A pallet stacker's mast channel stands on a long support leg. The load rollers push up at the leg's far end, so the leg bends most just behind the channel. This part eases that corner.

- Leg: tube 101.6 wide, 54 high, wall 12.7 mm, outer corners rounded to 13.7 mm; its top is 74 mm above the floor.
- Channel: its rear face is upright and square to the leg. It is 44.45 mm wide, and its outer edge lies 5.3 mm inside the leg's. The gusset's outer side stands 6.35 mm in from that edge.
- Load: 6 kN upward at 941 mm behind that face, repeated with every pallet.
- The lowered fork's top plate hangs over the leg. Its underside is 81.6 mm above the floor and its front edge, at the nearest in line with the gusset, 75.1 mm behind the channel; toward the leg's sides it comes further forward. Stay 6 mm clear of it.
- One is needed behind each of two channels: 400 a year.

At the channel's face the leg carries 6 kN x 941 mm = 5.6 kN m, about 140 MPa in the plain tube. A square corner there would add a notch, and so would a blunt bracket at its own toe. The gusset is therefore shaped to fade out.

It is 12.7 mm S355 plate, laser-cut flat and welded to leg and channel. It stands 76 mm up the channel and 72 mm along the leg. Its free edge is a hollow arc that leaves the toe at only 12°, from a height of 2 mm, so stiffness builds up gradually.

The fork plate sets the length. At 72 mm the toe ends 3.1 mm ahead of that plate's edge and 5.7 mm below its underside, 6.5 mm away in a straight line. The toe remains the most stressed spot, and its weld should be ground flush.

The model, in FreeCAD:

```python
"""Leg gusset. Behind a channel's foot; its hollow edge runs out along the leg, where the weld is ground flush.
Drawn lying on its side: x = 0 is the channel's rear face, y is the height above the floor, and z runs across the leg."""

import math
import FreeCAD as App
import Part
from FreeCAD import Vector

T13 = 12.7
GROUND = 20
LEG_H = 53.975
LEG_TOP = GROUND + LEG_H
GUSSET_L, GUSSET_TOP = 72, 150


def polar(r, angle):
    return Vector(r * math.cos(math.radians(angle)), r * math.sin(math.radians(angle)), 0)


UP = Vector(0, 0, 1)

toe = Vector(-GUSSET_L, LEG_TOP + 2, 0)
top = Vector(-6, GUSSET_TOP, 0)
outline = Part.makePolygon([
    toe,
    Vector(-GUSSET_L, LEG_TOP, 0),
    Vector(0, LEG_TOP, 0),
    Vector(0, GUSSET_TOP, 0),
    top,
])

# The hollow edge leaves the toe at 12 degrees; half the angle to the chord leads to the arc's middle
chord = top - toe
half = (math.degrees(math.atan2(chord.y, chord.x)) - 12) / 2
middle = toe + polar(chord.Length / (2 * math.cos(math.radians(half))), 12 + half)
hollow = Part.Arc(top, middle, toe).toShape()

gusset = Part.Face(Part.Wire(outline.Edges + [hollow])).extrude(UP * T13)

result = gusset
Part.show(result)
```
